- Holds a drone's outer wing skins in shape and ties them to the spar, just outboard of the aileron servo.
- Datum: x aft from the leading edge, z up from the chord line. Chord here: 357 mm.
- Space between the skins, glue line taken off: z -7 to 13 at x 15, -8 to 30 at x 88, -5 to 30 at x 179, -3 to 20 at x 250.
- Nose strip: ends at x 14.
- Rear web: front face near x 250.5.
- Spar: 20 mm carbon tube at x 88, z 15.8.
- Stringer: 3 mm thick, 6 mm deep, under the upper skin at x 58.
- The cable of the wing tip's lamp must pass behind the spar.
- Load: 750 Pa at 4 g, over 0.357 x 0.14 m: 38 N into the spar.
- 80 a year, for left and right wings.

With only 38 N to hand over, the rib is a matter of shape and glue more than strength. On the spar it makes 38 / (20 x 3) = 0.6 MPa. Plywood 3 mm thick gives a glue edge of that width to both skins, and a laser cuts every opening in one pass. A flat plate is its own mirror image, so one pattern serves both wings.

It runs from x 14.6, just behind the nose strip, to the rear web. The spar hole is 20.3 mm, which leaves room for glue round the tube and about 4 mm of wood above it.

The cable way is an oval of 68 x 18 mm at mid chord. It passes the lamp's cable with ease, removes wood where the load is low, and still leaves about 7 mm above and below at the narrowest places. A notch 3.2 mm wide and 6 mm deep lets the stringer run through.

CAD program (CadQuery, mm):

```python
"""Aileron rib."""

import cadquery as cq

BOND, SKIN_BOND = 0.1, 0.18  # glue lines; the second on the free side of a formed skin
UPPER = ((0, 0), (0, 0.045), (0.14, 0.105), (0.42, 0.114), (0.66, 0.068))
LOWER = ((0, 0), (0, -0.02), (0.04, -0.03), (0.12, -0.0304), (0.25, -0.0263))
EDGE = 0.0025
CHORD = 400
WING_JOINT = 630
WING_KINK = 945
WING_END = 1780
OUTER_Y, OUTER_CHORD = (WING_KINK + 4, WING_END), (CHORD, 274)
OUTER_END, SKIN = 0.71, 1.1
DIHEDRAL = cq.Location((0, WING_KINK, 0)) * cq.Location((0, 0, 0), (1, 0, 0), 3.7) * cq.Location((0, -WING_KINK, 0))
RIB_T = 3  # thickness of ribs, webs and stringers
OUTER_RIBS = (1085, 1230, 1365, 1500, 1640, WING_END - RIB_T / 2)
NOSE_STRIP = 14
RIB_NOSE = NOSE_STRIP + 0.6
STRINGER = 0.45  # along the upper skin's curve
STRINGER_H = 6
OUTER_SPAR, OUTER_SPAR_D = ((88, WING_JOINT + 1, 6), (88, WING_END - 2, 60)), 20
Y = cq.Vector(0, 1, 0)


def chord_at(y):
    t = (y - OUTER_Y[0]) / (OUTER_Y[1] - OUTER_Y[0])
    return OUTER_CHORD[0] + (OUTER_CHORD[1] - OUTER_CHORD[0]) * t


def nose_point(y, s, depth=0):
    """A point and its tangent on the curved part: s runs from -1 below, through 0 at the nose, to 1 above."""
    p = [cq.Vector(u, 0, v) for u, v in (UPPER if s >= 0 else LOWER)]
    while len(p) > 2:
        p = [a + (b - a) * abs(s) for a, b in zip(p, p[1:])]
    way = (p[1] - p[0]).normalized() * (1 if s >= 0 else -1)
    return (p[0] + (p[1] - p[0]) * abs(s)) * chord_at(y) + Y.cross(way) * depth, way


def aft_point(y, u, side, depth=0):
    """A point on the straight part, at the fraction u of the chord, above (side 1) or below."""
    u0, v0 = (UPPER if side > 0 else LOWER)[-1]
    slope = (side * EDGE - v0) / (1 - u0)
    inward = cq.Vector(-slope, 0, 1).normalized() * (-side * depth)
    return cq.Vector(u, 0, v0 + slope * (u - u0)) * chord_at(y) + inward


def section(y, depth):
    """The foil's outline at y, inset by the depth."""
    points = [nose_point(y, k / 12, depth)[0] for k in range(-12, 13)]
    low, high = (aft_point(y, OUTER_END, side, depth) for side in (-1, 1))
    return (
        cq.Workplane("XZ")
        .moveTo(low.x, low.z)
        .lineTo(points[0].x, points[0].z)
        .spline([(p.x, p.z) for p in points[1:]], parameters=list(range(25)), includeCurrent=True)
        .lineTo(high.x, high.z)
        .close()
    )


def outer_spar_at(y):
    """Where the outer spar passes the station y of the outer panel's frame."""
    start, end = (cq.Vector(*(DIHEDRAL.inverse * cq.Location(p)).toTuple()[0]) for p in OUTER_SPAR)
    p = start + (end - start) * ((y - start.y) / (end.y - start.y))
    return p.x, p.z


y = OUTER_RIBS[1]
chord = chord_at(y)
outboard, depth = y + RIB_T / 2, SKIN + SKIN_BOND
web_face = aft_point(outboard, OUTER_END, 1).x - RIB_T - BOND / 2

# The rib stops behind the nose strip and in front of the web
plate = section(outboard, depth).extrude(RIB_T / 2, both=True)
span = cq.Workplane("XY").box(web_face - RIB_NOSE, 2 * RIB_T, CHORD, centered=(False, True, True)).translate((RIB_NOSE, 0, 0))

bore = cq.Workplane("XZ").pushPoints([outer_spar_at(y)]).circle((OUTER_SPAR_D + 0.3) / 2).extrude(RIB_T, both=True)

cable_way = (
    cq.Workplane("XZ")
    .pushPoints([(0.5 * chord, 0.033 * chord)])
    .slot2D(round(0.19 * chord), round(0.05 * chord))
    .extrude(RIB_T, both=True)
)

# Notch for the stringer, square to the skin
p, tangent = nose_point(y, STRINGER, depth)
notch = (
    cq.Workplane(cq.Plane(origin=(p.x, 0, p.z), xDir=tangent, normal=tangent.cross(Y)))
    .workplane(offset=-STRINGER_H - BOND / 2)
    .rect(RIB_T + 2 * BOND, 10)
    .extrude(STRINGER_H + BOND / 2 + 3)
)

result = plate.intersect(span).cut(bore).cut(cable_way).cut(notch)
```
